- Closes a toy's gearbox and carries one end of its shafts. Datum: x across the toy, places as (y, z).
- Case: ABS, rim at x 9, 1.4 mm wall; posts for 2.3 mm tapping screws at (-14.9, 24), (-14.9, 38), (16.6, 20.7), (36.5, 38).
- Three fixed 2 mm gear pins at (1.3, 31), (11.4, 31), (22, 31), ending at x 11.75.
- First gear: web at x 8.7; its 3.7 mm hub ends at x 8.85, with up to 0.5 mm of gate stub. Second gear: web at x 6.4. Third gear: ends at x 8.85.
- Crank hub: 5.6 mm at (33.5, 25.6).
- Axle, a 2.5 mm hexagon, at (27, 12): 4.8 mm wheel hub from x 14 to a shoulder at x 18; its gear has a thrust face at x 6.3 in a 9 mm recess.
- Motor shaft end: (-8.8, 31), x 8.8, with a 6 mm pinion flush with it.
- Chassis posts for the same screws at x 15.5: (19.3, 15) and (-3, 25.5).
- Axle bearing load: 60 N. Yearly need: 200,000.

Five shaft lines must agree with the case, so all their seats belong in one moulding. ABS is stiff and keeps its size, and greased steel and acetal run well in it. The plate is 1.5 mm thick. Four tapered lips find the case's rim before the screws go in.

The axle's bearing is a 7 mm tube out to x 17.85, which leaves the wheel 0.15 mm of end play. With 60 N at 5.5 mm from the plate it sees 330 / 25 = 13 MPa. A 6 mm boss inside reaches x 6.45 and guides the axle's gear endwise.

The gear pins sit in blind bosses, so they need no clips. The first gear's gate stub would rub on a flat cover, so its web runs against a raised ring, and the hub turns in a 0.6 mm deep relief. Two posts hold the second gear in place. A hole gives the motor shaft room. Two forked feet reach the chassis posts and allow for small errors in place. The axle lies 7.7 mm beyond the one near it, which so takes more than the bearing's load: 60 x 30 / 22.3 = 81 N. With its screw 5 mm from the plate, this 6 by 3 mm foot alone would see 405 / 9 = 45 MPa, about the yield of ABS. So it has two gussets underneath, each 1.5 mm thick, 2 mm out from the plate and 3 mm high, which end clear of the chassis post; at their ends 243 / 9 = 27 MPa is left. It still needs a test.

The part in CadQuery (millimetres):

```python
"""Gear cover. Its own z is the brief's x, across the toy; its own x and y are the brief's y and z."""

import math
import cadquery as cq

PIN_DRAFT = 0.6
CLEAR_D = 2.6
CELL_Y = -9.5
BAY_HALF = 22.3
BAY_WALL = 1.5
BAY_REAR = CELL_Y + BAY_HALF
PINION, CLUSTER_WHEEL, THIRD_WHEEL = (10, 0.5), (30, 0.5), (32, 0.5)
THIRD_PINION, CLUTCH_GEAR, OUTPUT_GEAR = (12, 0.6), (30, 0.6), (20, 0.75)
CENTRE_PLAY = 0.1
PIG_Y = 33.5
TYRE_D, AXLE_Y, TRAIN_Z = 24, 27, 31
centres = lambda a, b: a[1] * (a[0] + b[0]) / 2 + CENTRE_PLAY
AXLE = (AXLE_Y, TYRE_D / 2)
CRANK = (PIG_Y, AXLE[1] + math.sqrt(centres(OUTPUT_GEAR, OUTPUT_GEAR) ** 2 - (PIG_Y - AXLE_Y) ** 2))
THIRD = (PIG_Y - math.sqrt(centres(THIRD_PINION, CLUTCH_GEAR) ** 2 - (TRAIN_Z - CRANK[1]) ** 2), TRAIN_Z)
SECOND = (THIRD[0] - centres(PINION, THIRD_WHEEL), TRAIN_Z)
FIRST = (SECOND[0] - centres(PINION, CLUSTER_WHEEL), TRAIN_Z)
MOTOR = (FIRST[0] - centres(PINION, CLUSTER_WHEEL), TRAIN_Z)
SHAFTS = [FIRST, SECOND, THIRD]
CASE_X, COVER_X, CASE_WALL, CASE_HALF, CASE_FRONT, CASE_REAR, END_PLAY = -3, 9, 1.5, 10.5, -18.4, 45.2, 0.15
LOBE_R = 10.2
GEAR_WIDE = 1.8
SECOND_X = 4.6
CLUSTER_HUB = 3.7
SLEEVE_D = 5
CASE_SCREWS = [(CASE_FRONT + 3.5, 24), (CASE_FRONT + 3.5, 38), (16.6, 20.7), (36.5, 38)]
LUGS, LUG_THICK = [(-8, 19.3, 15), (15.5, 19.3, 15), (15.5, -3, 25.5)], 3
PIN_D = 2
PIN_LONG = 16
HEX = 2.5
CLIP_X = 6.3
HUB_RUN = 5
BEARING_D = 7
MOTOR_BOSS = 6.15
THRUST_X = 18
GATE_ROOM, GATE_DEEP = 0.25, 0.6  # a thrust face is relieved beside and under what is left of a gear's gate
CRANK_HUB_D = 5.6
UP = cq.Vector(0, 0, 1)
DOWN = cq.Vector(0, 0, -1)


def slope(angle):
    return math.tan(math.radians(angle))


def cone(at, way, length, d, draft):
    """A pin of diameter d at its start, that grows along its way by the draft."""
    return cq.Solid.makeCone(d / 2, d / 2 + length * slope(draft), length, cq.Vector(*at), way)


def pins(spots, z0, z1, d):
    """Straight pins of diameter d from z0 to z1."""
    return cq.Workplane("XY", origin=(0, 0, z0)).pushPoints(spots).circle(d / 2).extrude(z1 - z0)


def rib(x0, x1, y0, y1, z0, z1):
    """A block that narrows from z0 up to z1."""
    root = cq.Workplane("XY", origin=((x0 + x1) / 2, (y0 + y1) / 2, z0))
    return root.rect(x1 - x0, y1 - y0).extrude(z1 - z0, taper=PIN_DRAFT)


def lip(x0, x1, y0, y1, deep=1.4, draft=8):
    """A tapered lip that hangs from the cover's inner face."""
    wide, high, less = x1 - x0, y1 - y0, 2 * deep * slope(draft)
    return (
        cq.Workplane("XY", origin=((x0 + x1) / 2, (y0 + y1) / 2, COVER_X))
        .rect(wide, high)
        .workplane(offset=-deep)
        .rect(wide - less, high - less)
        .loft(ruled=True)
    )


def case_outline():
    low, high, front = TRAIN_Z - CASE_HALF, TRAIN_Z + CASE_HALF, BAY_REAR + BAY_WALL + 0.4
    lobe = [(20, AXLE[1] - LOBE_R, 8), (AXLE_Y + LOBE_R, AXLE[1] - LOBE_R, LOBE_R - 0.5), (AXLE_Y + LOBE_R, 14.3, 1)]
    corners = [(CASE_FRONT, high, 3.5), (CASE_FRONT, low, 3.5), (front, low, 0.3), (front, 13, 3), *lobe, (CASE_REAR, 19.2, 7), (CASE_REAR, 33, 7), (39.5, high, 3.5)]
    points = [c[:2] for c in corners]
    outline = cq.Sketch().polygon([*points, points[0]])
    for y, z, r in corners:
        outline = outline.vertices(cq.selectors.NearestToPointSelector((y, z, 0))).fillet(r).reset()
    return outline


def lug(wall, screw, y, z):
    """A forked foot from a wall of the gearbox out past its screw."""
    foot = rib(y - 3, y + 3, z - 0.04, z + LUG_THICK + 0.04, wall, screw + 2.4)
    slot = (
        cq.Workplane("XZ", origin=(y, z - 1, screw + 2))
        .slot2D(4 + CLEAR_D, CLEAR_D, 90)
        .extrude(-LUG_THICK - 2)
    )
    return foot.cut(slot)


PIN_FROM = (CASE_X + COVER_X + CASE_WALL - PIN_LONG) / 2


def lead_in(at, way, d):
    """A countersink that leads a shaft into a hole."""
    return cone(at, way, 0.4, d + 0.5, -45)


face, inside = COVER_X + CASE_WALL, CASE_HALF - CASE_WALL
lips = [(CASE_FRONT + CASE_WALL, CASE_FRONT + CASE_WALL + 1.4, TRAIN_Z - 3, TRAIN_Z + 3), (CASE_REAR - CASE_WALL - 1.4, CASE_REAR - CASE_WALL, 24, 30),
        (14, 28, TRAIN_Z + inside - 1.4, TRAIN_Z + inside), (7, 12, TRAIN_Z - inside, TRAIN_Z - inside + 1.4)]
cover = cq.Workplane("XY", origin=(0, 0, COVER_X)).placeSketch(case_outline()).extrude(CASE_WALL)

# four tapered lips find the case's rim, and two posts keep the second gear in its place
for sides in lips:
    cover = cover.union(lip(*sides))
posts = [(SECOND[0], TRAIN_Z + side * 3) for side in (-1, 1)]
cover = cover.union(pins(posts, COVER_X, SECOND_X + GEAR_WIDE + END_PLAY, 2))
cover = cover.union(pins(SHAFTS, face, PIN_FROM + PIN_LONG + 1.2, 4.2))

# the first gear's web runs against a ring, in which its gated hub turns free
cover = cover.union(pins([FIRST], COVER_X, COVER_X - END_PLAY, CLUSTER_HUB + 2.3))
cover = cover.cut(pins([FIRST], COVER_X + GATE_DEEP, COVER_X - END_PLAY, CLUSTER_HUB + 2 * GATE_ROOM))
for spot, mouth in zip(SHAFTS, (COVER_X + GATE_DEEP, COVER_X, COVER_X)):
    cover = cover.cut(pins([spot], mouth, PIN_FROM + PIN_LONG + 0.25, PIN_D + 0.04))
    cover = cover.cut(cq.Workplane(obj=lead_in((*spot, mouth), UP, PIN_D + 0.2)))

# the axle's bearing, and the thrust face of its gear
thrust = (*AXLE, THRUST_X - END_PLAY)
bearing_long = THRUST_X - END_PLAY - face
cover = (
    cover.union(cq.Workplane(obj=cone(thrust, DOWN, bearing_long, BEARING_D, PIN_DRAFT)))
    .union(pins([AXLE], COVER_X, CLIP_X + END_PLAY, SLEEVE_D + 1))
    .cut(cq.Workplane(obj=cone(thrust, DOWN, bearing_long, HUB_RUN + 0.05, -PIN_DRAFT)))
    .cut(pins([AXLE], CLIP_X, face, HEX + 0.8))
)
cover = cover.cut(pins(CASE_SCREWS, COVER_X, face, CLEAR_D - 0.2))

# the crank's bearing, and room for the pinion on the longest motor shaft
cover = cover.cut(pins([CRANK], COVER_X, face, CRANK_HUB_D + 0.2))
cover = cover.cut(pins([MOTOR], COVER_X, face, MOTOR_BOSS + 0.5))
for spot in LUGS[1:]:
    cover = cover.union(lug(face, *spot))

# two gussets under the foot near the axle, which end short of the chassis post
_, y, z = LUGS[1]
for side in (-1, 1):
    cover = cover.union(rib(y + side * 2 - 0.75, y + side * 2 + 0.75, z - 3, z + 0.5, face, face + 2))

result = cover
```
